- Stops the fixed shaft of a slip ring from turning with the fork above it. Cables plug into that shaft.
- Datum: turning axis, and the underside of a steel table with a 60 mm hole on the axis.
- The shaft's square end, 30 across flats with 4 mm corners, comes down through the hole and reaches 36 below the underside.
- A cable socket on one flat begins 11 below the underside and must stay free.
- The table has M4 threads 45 to each side of the axis.
- The slip ring has its own bearings, which must not be loaded from the side.
- Torque: bearing and brush drag, under 1 N m.
- 300 a year.

The stay has to resist turning and nothing else. A flat plate with a square hole does that: S235, 3 thick, laser cut and zinc plated, with no further work.

The hole is 30.6 across, 0.3 clear of each flat. The shaft can find its own centre, so the stay doesn't force its bearings out of line. They still take some side load, which the brief rules out: a shaft that sits off the hole's centre bears on one corner, whose push passes about 11 from the axis, and 1 N m of drag then pushes it sideways with about 90 N. The slip ring must be one whose bearings carry 90 N at the shaft's square end; settle that before the stay is made. The hole's 3 mm corners stay clear of the shaft's 4 mm ones.

The plate is 46.6 × 106. That leaves 8 of metal beside the hole and 8 beyond each screw's centre. Two 4.5 holes fit the table's M4 threads.

At 3 thick it ends 8 above the cable socket, so the plug goes in with the stay fitted. The stay slides on from below after the slip ring is in.

The part in build123d (millimetres):

```python
"""Slip ring stay. z = 0 is its lower face; its upper face, z = 3, lies on the table's underside."""

from build123d import *

CLEAR = {3: 3.4, 4: 4.5, 5: 5.5, 6: 6.6, 8: 9, 10: 11, 12: 13.5}  # ISO 273 medium
SLIP_RING_TAIL = (30, -48, -86)  # the shaft's square end: its side, then its top and its end, from a level 50 above the table's underside
STAY_T, STAY_SCREWS = 3, [(0, -45), (0, 45)]  # the stay's thickness, and the places of its two screws
CUT = Mode.SUBTRACT

side = SLIP_RING_TAIL[0] + 0.6
with BuildPart() as part:
    with BuildSketch():
        RectangleRounded(side + 16, 2 * STAY_SCREWS[1][1] + 16, 5)
        RectangleRounded(side, side, 3, mode=CUT)
        with Locations(*STAY_SCREWS):
            Circle(CLEAR[4] / 2, mode=CUT)
    extrude(amount=STAY_T)

result = part.part
```
